Wanted: a fastener that holds two plates shut over a gel and its foam pads, and stays on one of them when open. Datum: a 4.2 mm pivot hole in the rear plate, 3.5 mm below the top edges.
- The shut plates measure 12 mm over their outer faces, each 3 mm thick. A boss makes the pivot hole 6 mm deep, and 3 mm is free beyond it.
- The front plate has a matching 4.2 mm hole 40 mm to the left.
- Grip tabs stand on the edges from 46.6 mm to the left and 6.6 mm to the right. The right one stops the open fastener at 110 degrees.
- The pads push the plates apart with 31 N, half of it here.
- The next pair of plates is 15 mm away, centre to centre. A lid is 6 mm above the edges.
- It must click shut, work by one finger, and live in buffer at up to 45 °C.
- 8,000 a year.

A channel that swings down over both edges fixes the shut thickness by its own width, whatever the pads do. Acetal suits it: springy, slippery and unharmed by buffer.

The channel is 12 mm wide inside and opens to 13 mm at the mouth to gather the plates. The legs are 1.1 mm thick, so the latch is 14.2 mm over all and clears the next one. With 15 N at the very edge of a leg, 8.5 mm from the back, the stress is about 22 MPa.

The pivot is a split 4 mm stud, moulded on the rear leg. Its barbs stand 0.3 mm over the hole's edge. At the corners of their flats they must give 0.38 mm to pass, and they snap behind the boss with about 2.1% strain. Round the pivot the back and front leg are cut away, so the latch can swing.

A 0.5 mm nub on the front leg, 40 mm from the pivot, clicks into the front plate's hole.

The model, in OpenSCAD:

```openscad
// Latch. A channel that swings about the y axis on a split stud; shut, its nub sits in the front plate's matching hole.

$fn = 96;

DRAFT = 1;
PLATE_T = 3;
PLATE_GAP = 6;
LEG_T = 1.1;
PIVOT_X = 20;
PIVOT_DROP = 3.5;
PIVOT_HOLE = 4.2;
PIVOT_D = 4;
BOSS_H = 3;
LATCH_L = 44.5;
LATCH_H = 10;
NUB_H = 0.5;
FACE_Y = PLATE_GAP / 2 + PLATE_T;

top = LATCH_H / 2;
outer = FACE_Y + LEG_T;
barb_y = PLATE_GAP / 2 - BOSS_H - 0.2;
heel = 7;
chamfer = 0.6;
eps = 0.001;

// A half outline and its mirror image, as one closed outline
function both_sides(side) =
    concat(side, [for (i = [len(side) - 1 : -1 : 0]) [-side[i][0], side[i][1]]]);

// The room between the latch's legs, with a lead-in at its mouth.
module latch_channel() {
    side = [
        [FACE_Y + 0.5, -top - eps],
        [FACE_Y + 0.5, -top],
        [FACE_Y + 0.1, 2 - top],
        [FACE_Y, PIVOT_DROP]
    ];
    rotate([90, 0, 90])
        linear_extrude(2 * (LATCH_L + eps), center = true)
            polygon(both_sides(side));
}

// The opening in the latch's back over the detent nub.
module nub_window() {
    width = PIVOT_HOLE + 0.4;
    translate([-2 * PIVOT_X - width / 2, -FACE_Y - 0.1, 0])
        cube([width, 1.6, top + eps]);
}

// The drafted block, chamfered along its back and rounded at the pivot end.
module body() {
    inset = top * tan(DRAFT);
    side = [
        [outer - inset, -top],
        [outer, 0],
        [outer - inset + chamfer * sin(DRAFT), top - chamfer * cos(DRAFT)],
        [outer - inset - chamfer, top]
    ];
    intersection() {
        rotate([90, 0, 90])
            linear_extrude(2 * (LATCH_L + 1), center = true)
                polygon(both_sides(side));
        rotate([90, 0, 0])
            linear_extrude(4 * outer, center = true)
                hull() {
                    polygon([[inset - LATCH_L, -top], [-LATCH_L, 0], [inset - LATCH_L, top]]);
                    translate([-0.5, 0]) circle(top);
                }
    }
}

module nub() {
    translate([-2 * PIVOT_X, -FACE_Y - 0.1, 0])
        rotate([-90, 0, 0]) {
            cylinder(h = NUB_H + 0.1, r1 = PIVOT_HOLE / 2, r2 = 0.6);
            // Root in the leg
            translate([0, 0, -0.2]) cylinder(h = 0.2, r = PIVOT_HOLE / 2);
        }
}

module stud() {
    r = PIVOT_D / 2;
    catch = PIVOT_HOLE / 2 + 0.3;
    difference() {
        rotate([-90, 0, 0])
            rotate_extrude()
                polygon([
                    [0, barb_y - 1.8], [r - 0.2, barb_y - 1.8], [catch, barb_y - 0.4], [catch, barb_y],
                    [r, barb_y], [r, FACE_Y + 0.5], [0, FACE_Y + 0.5]
                ]);
        linear_extrude(2 * PIVOT_D, center = true)
            hull()
                for (side = [-1, 1])
                    translate([0, side * (FACE_Y - 0.8)]) circle(d = 1.6);
        // Flats let the barbs pass the hole
        for (side = [-1, 1])
            translate([-PIVOT_D, barb_y - 2, side * catch - 1])
                cube([2 * PIVOT_D, 2 + eps, 2]);
    }
}

module latch() {
    difference() {
        body();
        latch_channel();
        nub_window();
        // Only one leg runs on to the pivot
        translate([-heel, FACE_Y - 3 * outer, -top - eps])
            cube([2 * heel, 3 * outer, LATCH_H + 2 * eps]);
    }
    nub();
    stud();
}

latch();
```
